Where the cable leaves a rotating hollow shaft, we need a sealed box on the fixed side. Origin: shaft axis on the bracket's floor, Z outward.

The shaft end, 19.8 mm across, turns flush with Z = 0. The box stands in a slot 33 mm wide (Y ±16.5). The bracket has M3 tapped holes at (13, −12) and (−13, 12), whose screws also hold a flat lid on top. The lid's connector reaches 2 mm below the lid, and the crimped cores need 9 mm behind it.

Six 0.8 mm cores come up the axis, held by a rubber bush, 7.4 × 4 mm, for a 7 mm hole. Two 1.5 mm leads enter from +Y at X ±8, Z 8, in grommets for 4 mm holes. Both joints must keep coolant out with 26 × 1 O-rings. One per head, 200 a year.

The height adds up from the floor: 5 mm for the bush, 9 mm for the cores and 2 mm for the connector make 16 mm. The box is 34 × 32 mm, which leaves 0.5 mm on each side of the slot.

A recess of 21 × 1 mm underneath keeps the floor and bush off the turning shaft. The floor then has exactly the 4 mm that the bush needs.

The room is a 24 mm round pocket. It leaves solid corners for the screws, and a wall about 7 mm thick where each lead's grommet grips. Both end faces have a groove 0.75 mm deep on 27 mm for the O-rings, inside the screw holes, so the screws need no seals of their own.

Aluminium 6061-T6, milled from both faces, suits 200 a year without a mould. The two lead holes are drilled in a jig.

The part in CadQuery (millimetres):

```python
"""Cable cover."""

import cadquery as cq

THIN_GROOVE_W = 1.5
THIN_GROOVE_DEPTH = 0.75
FORK_FLOOR = -50
END_SOCKET_XS, END_SOCKET_Z = (8, -8), -58  # where the two leads enter; this Z and FORK_FLOOR count from a datum 50 mm below the bracket's floor, against this part's Z
HOOD_X = 17
HOOD_Y = 16
HOOD_H = 16
HOOD_R = 3
HOOD_ROOM_D, HOOD_FLOOR, HOOD_RECESS_D, HOOD_RECESS, HOOD_SEAL_D = 24, 5, 21, 1, 27
HOOD_SCREWS = ((13, 12), (-13, -12))  # their Y runs against this part's, so the holes are drilled at -y
GROMMET_D = 4
GROMMET_L = 10
HOOD_INLET_Z = FORK_FLOOR - END_SOCKET_Z
BUSH_D = 7


def seal_groove(z):
    return (
        cq.Workplane("XY", origin=(0, 0, z))
        .circle((HOOD_SEAL_D + THIN_GROOVE_W) / 2)
        .circle((HOOD_SEAL_D - THIN_GROOVE_W) / 2)
        .extrude(THIN_GROOVE_DEPTH)
    )


room = cq.Workplane("XY", origin=(0, 0, HOOD_FLOOR)).circle(HOOD_ROOM_D / 2).extrude(HOOD_H)
recess = cq.Workplane("XY").circle(HOOD_RECESS_D / 2).extrude(HOOD_RECESS)  # clear of the turning shaft's end
inlets = (
    cq.Workplane("XZ", origin=(0, HOOD_Y, HOOD_INLET_Z))
    .pushPoints([(x, 0) for x in END_SOCKET_XS])
    .circle(GROMMET_D / 2)
    .extrude(GROMMET_L + 1)
)

cover = (
    cq.Workplane("XY")
    .box(2 * HOOD_X, 2 * HOOD_Y, HOOD_H, centered=(True, True, False))
    .edges("|Z")
    .fillet(HOOD_R)
    .cut(room)
    .cut(recess)
    .cut(seal_groove(0))
    .cut(seal_groove(HOOD_H - THIN_GROOVE_DEPTH))
    .copyWorkplane(cq.Workplane("XY", origin=(0, 0, HOOD_FLOOR)))
    .pushPoints([(0, 0)])
    .cskHole(BUSH_D, BUSH_D + 0.8, 90)
    .copyWorkplane(cq.Workplane("XY", origin=(0, 0, HOOD_H)))
    .pushPoints([(x, -y) for x, y in HOOD_SCREWS])
    .hole(3.4)
    .cut(inlets)
)

result = cover
```
